- Closes a rubber seal round a 10 to 14 mm cable when the gland nut of an outdoor connector is tightened, and stops the cable turning with the nut.
- Datum: end face of the connector's neck, plus into the neck.
- Neck: 21 mm bore, 23.8 mm outside; sixteen V gaps in its end, 1.6 deep, 3.5 mm wide at the mouth, 0.5 at the floor.
- Nut: arrives from the minus side. When home, its cone runs from 23.6 mm at -2.5 to 14.8 mm at -8.8.
- Seal: soft silicone. It grips the cable from -8.8 to -6 and needs 2 mm of closing there or just behind. Its 21 mm foot starts at +2.8. It must not fall out.
- Nut thrust about 480 N; -40 to +85 °C.
- Yearly need: 200,000.

A 23 mm ring takes the thrust on the neck's end, a 20.7 mm hub centres the piece in the bore, and eighteen fingers point back into the nut. PA6 is tough enough to bend, and injection moulding forms it in two halves, because the fingers lean only inward.

The knees stand at radius 9.4, 9.6 mm behind the ring's face, so the cone meets them about 3.4 mm before the nut is home. Fingers are 0.9 mm thick at the root and 0.7 mm at the knee. A 2 mm closing strains the root by about 1.5 × 0.9 × 2/8.6² = 3.7%. It also takes 2π × 2/18 = 0.7 mm from each finger's share of the circle, which the slots, nearly 1 mm wide there, provide. On a stiff 14 mm cable the fingers bend more sharply and may keep some set.

Four lugs fit the V gaps and stop rotation. Under each slot a small claw in the hub holds the seal. The mould half that forms the slots must also form the claws' undersides, and the slots are only 1 − 2 × 11 × tan 0.6° = 0.77 mm wide at their root. So the claws are 0.7 mm wide: at 0.9 mm, each would have an undercut of 0.065 mm on either side.

CAD program (build123d, mm):

```python
"""Collet."""

from math import radians, tan
from build123d import *

draft = 0.6
slope = tan(radians(draft))
play, edge, lean = 0.15, 0.25, 0.1  # lean: the draft of a short face
thread_d = 26
neck_bore = 21
teeth, tooth_h, tooth_w = 16, 1.6, 3.5
ring_d, ring_t, hub_l, lugs = 23, 1, 2.8, 4
hub_d = neck_bore - 2 * play
fingers, finger_t, knee_t, slot_w = 18, 0.9, 0.7, 1  # a finger thins toward its knee
root_r, knee_r, knee_z, tip_r, tip_z = 10.4, 9.4, -9.6, 7.1, -11
claw_r, claw_w = 8.7, 0.7  # a claw under each slot keeps the seal in the collet; the slot's root is wider, for the mould


def half(*corners):
    """A half section through (radius, z) corners."""
    with BuildSketch(Plane.XZ, mode=Mode.PRIVATE) as section:
        Polygon(*corners, align=None)
    return section.sketch


def tooth(inner, outer, z):
    """One lug, which fits a V gap in the neck's end."""
    with BuildPart(mode=Mode.PRIVATE) as wedge:
        with BuildSketch(Plane.YZ.offset(inner)):
            Polygon((-tooth_w / 2, z), (tooth_w / 2, z), (edge, z + tooth_h), (-edge, z + tooth_h), align=None)
        extrude(amount=outer - inner)
    return wedge.part


def collet_room():
    """The collet's inside, which the seal fills."""
    with BuildPart(mode=Mode.PRIVATE) as room:
        revolve(half((0, hub_l), (root_r - finger_t + lean, hub_l), (root_r - finger_t, -ring_t), (knee_r - knee_t, knee_z + 0.5),
                     (tip_r + lean, tip_z + 0.5), (tip_r, tip_z), (0, tip_z)), Axis.Z)
    return room.part


def claw(start=-ring_t):
    """The section of a claw in the collet's hub, and of the seal's groove."""
    return half((claw_r, start), (root_r - edge, start), (root_r - edge, hub_l - edge), (claw_r, 0))


with BuildPart() as slot:
    with BuildSketch(Plane.YZ.offset(tip_r - 1)):
        with Locations((0, -ring_t)):
            Trapezoid(slot_w, -tip_z, 90 - draft, align=(Align.CENTER, Align.MAX))
    extrude(amount=root_r - tip_r + 2)
with BuildPart() as barb:
    extrude(claw(), claw_w / 2, both=True)
with BuildPart() as collet:
    with PolarLocations(0, lugs, 45 + 180 / teeth):
        add(tooth(root_r - finger_t, thread_d / 2, 0))
    Cylinder(ring_d / 2, 2 * hub_l, mode=Mode.INTERSECT)
    with BuildSketch(Plane.XZ) as section:
        Polygon((0, hub_l), (0, tip_z), (tip_r + 0.6, tip_z), (knee_r, knee_z), (root_r, -ring_t), (ring_d / 2, -ring_t),
                (ring_d / 2, 0), (hub_d / 2, 0), (hub_d / 2 - slope * hub_l, hub_l), align=None)
        fillet(section.vertices().sort_by_distance((knee_r, knee_z))[0], 2)
    revolve(axis=Axis.Z)
    add(collet_room(), mode=Mode.SUBTRACT)
    with PolarLocations(0, fingers):
        add(slot.part, mode=Mode.SUBTRACT)
        add(barb.part)

result = collet.part
```
